A toy car's face plate hangs on the top of one upright 2 mm steel post, knurled to 2.15 mm, and this small piece joins the two. Take as datum the point where the post's axis meets the level axis of the face's screw: the post, its tip chamfered by 0.3 mm, ends 3.5 mm below it, and the face's back lies 2.5 mm in front, with a boss 4.6 mm square and 3 mm long that points to the rear round the screw's axis. The screw is 2.3 × 8 mm, comes from behind and may not pass the face's front, 2 mm ahead of its back. The face must not tilt about the screw, and a push at its top bends the joint with 180 N·mm; 50,000 a year.

One screw can't stop the face from turning about it, so the piece is an L: an upright lug takes the screw, and the foot makes a step 2.3 mm below the screw's axis. The square boss sits on that step and stays level.

The lug's front lies 0.5 mm behind the post's axis, where the boss ends. At 3 mm thick, lug, boss and plate add up to the screw's 8 mm, so its tip ends flush with the face. The screw's hole is 2.6 mm and clears the thread.

The foot holds the post in a blind 1.97 mm socket, 5 mm deep, whose floor sets the height. The lead-ins at its mouth and on the post's tip, 0.3 mm each, leave 4.4 mm that bears. The push gives a peak pressure of 6 × 180/(2 × 4.4²) = 28 MPa, and ABS bears 40 MPa or so. A socket 4 mm deep would be too short: it would bear over 3.4 mm, at 47 MPa. The bore is only lightly undersize, because ABS crazes under a hard press fit.

It is injection moulded, 5 mm wide. The mould splits at the lug's front, and a side pin forms the socket.

The model, in FreeCAD:

```python
"""Connector. An L with the post's socket in its foot. The face's boss sits on the step, which keeps it upright, and is screwed to the lug."""

import math

import FreeCAD as App
import Part
from FreeCAD import Vector

DRAFT = 1.0
POST_SEAT_D = 1.97  # only just under the post's 2 mm, as ABS crazes
LEAD_IN = 0.3
SCREW_CLEAR_D = 2.6
PITCH = 5  # of the kit's hole plates
CHASSIS_TOP = 21.5
POST_SEAT_L = 5
FACE_Z = 45.5
FACE_COLUMNS = (2.5, 7.3, 12, 15.7)
FACE_SCREW_AT = (-FACE_COLUMNS[-1], 1.5 * PITCH)
FACE_AHEAD, FACE_BOSS_W, FACE_BOSS_L = 2.5, 4.6, 3  # the back's distance from the post, and the square boss on it
CONNECTOR_W, CONNECTOR_LUG_T, SOCKET_END = 5, 3, 8.5  # the socket is 5 deep, of which 4.4 bears on the post
CONNECTOR_LUG_Y = FACE_BOSS_L - FACE_AHEAD
POST_L = 33
SOCKET_FLOOR = FACE_Z + FACE_SCREW_AT[1] - (CHASSIS_TOP - POST_SEAT_L + POST_L)


def rounded_rectangle(x0, y0, x1, y1, radius, z):
    """An outline at height z with its corners rounded."""
    r, up = radius, Vector(0, 0, 1)
    return Part.Wire([
        Part.makeCircle(r, Vector(x1 - r, y1 - r, z), up, 0, 90),
        Part.makeLine(Vector(x1 - r, y1, z), Vector(x0 + r, y1, z)),
        Part.makeCircle(r, Vector(x0 + r, y1 - r, z), up, 90, 180),
        Part.makeLine(Vector(x0, y1 - r, z), Vector(x0, y0 + r, z)),
        Part.makeCircle(r, Vector(x0 + r, y0 + r, z), up, 180, 270),
        Part.makeLine(Vector(x0 + r, y0, z), Vector(x1 - r, y0, z)),
        Part.makeCircle(r, Vector(x1 - r, y0 + r, z), up, 270, 360),
        Part.makeLine(Vector(x1, y0 + r, z), Vector(x1, y1 - r, z)),
    ])


def drafted(x0, y0, x1, y1, radius, z0, z1, draft=DRAFT):
    """A prism that has the outline at z0 and narrows by the draft toward z1, which may lie above or below."""
    inset = abs(z1 - z0) * math.tan(math.radians(draft))
    wide = rounded_rectangle(x0, y0, x1, y1, radius, z0)
    narrow = rounded_rectangle(x0 + inset, y0 + inset, x1 - inset, y1 - inset, radius - inset, z1)
    return Part.makeLoft([wide, narrow], True, True)


def turned(profile):
    """A solid about z from (r, z)."""
    points = [Vector(r, 0, z) for r, z in profile]
    face = Part.Face(Part.makePolygon(points + points[:1]))
    return face.revolve(Vector(0, 0, 0), Vector(0, 0, 1), 360)


def bore(d, z0, z1):
    """A through hole with a lead-in at both mouths."""
    r = d / 2
    return turned(((0, z0), (r + LEAD_IN, z0), (r, z0 + LEAD_IN), (r, z1 - LEAD_IN), (r + LEAD_IN, z1), (0, z1)))


def plain_bore(d, mouth, end):
    """A hole with a lead-in at its mouth only."""
    r, inward = d / 2, LEAD_IN if end > mouth else -LEAD_IN
    return turned(((0, mouth), (r + LEAD_IN, mouth), (r, mouth + inward), (r, end), (0, end)))


def connector_socket():
    return plain_bore(POST_SEAT_D, -SOCKET_END, -SOCKET_FLOOR)


half, parting = CONNECTOR_W / 2, -CONNECTOR_LUG_Y
lug, foot = [
    drafted(-half, -SOCKET_END, half, top, 0.5, parting, end)
    for top, end in ((half, parting - CONNECTOR_LUG_T), (-FACE_BOSS_W / 2, FACE_AHEAD - 0.2))
]
connector = lug.fuse(foot).removeSplitter()
connector = connector.cut(bore(SCREW_CLEAR_D, parting - CONNECTOR_LUG_T, parting))
connector = connector.rotated(Vector(0, 0, 0), Vector(1, 0, 0), 90)
connector = connector.cut(connector_socket()).removeSplitter()

result = connector
Part.show(result)
```
